- Lets a cargo box be bolted down through its hollow floor bearer without crushing it.
- The bearer is a rectangular steel tube, 25 high and 40 wide, with 2 mm walls. It can be drilled to suit.
- An M10 button-head screw, head 17.5 across, comes from above through a 2 mm floor sheet. Below the bearer is a solid steel pad.
- Clamping force: up to 25 kN.
- The box carries 300 kg over rough ground, so the joint must not settle.
- Wet crops above; water must not enter the bearer here.
- 1,800 a year.

All the clamping force should pass through this piece and none through the bearer's thin walls. It is a length of thick S235 tube, 18 mm outside and 11 mm inside, sawn to 25 mm, the height of the bearer.

The section is 159 mm², so 25 kN gives 157 MPa, safely under yield. The outside just covers the screw's 17.5 mm head, so the floor sheet is backed all the way under it. The bore is the normal clearance for M10 and needs no further work.

Both ends finish level with the bearer and are welded all round. That closes the tube against water, and ties its upper and lower walls together. The welds are then ground flush with the bearer, above and below: a bead left proud would hold the floor sheet and the pad off the ring, and the joint would settle. The ends have no chamfer, which keeps the full ring in contact.

CAD program (FreeCAD, mm):

```python
"""Bearer sleeve."""

import FreeCAD as App
import Part
from FreeCAD import Vector

CLEARANCE = {3: 3.2, 4: 4.5, 5: 5.5, 6: 6.6, 8: 9, 10: 11}
TUBE = 25
SLEEVE_D = 18

bore = CLEARANCE[10]

sleeve = Part.makeCylinder(SLEEVE_D / 2, TUBE)
result = sleeve.cut(Part.makeCylinder(bore / 2, TUBE))
Part.show(result)
```
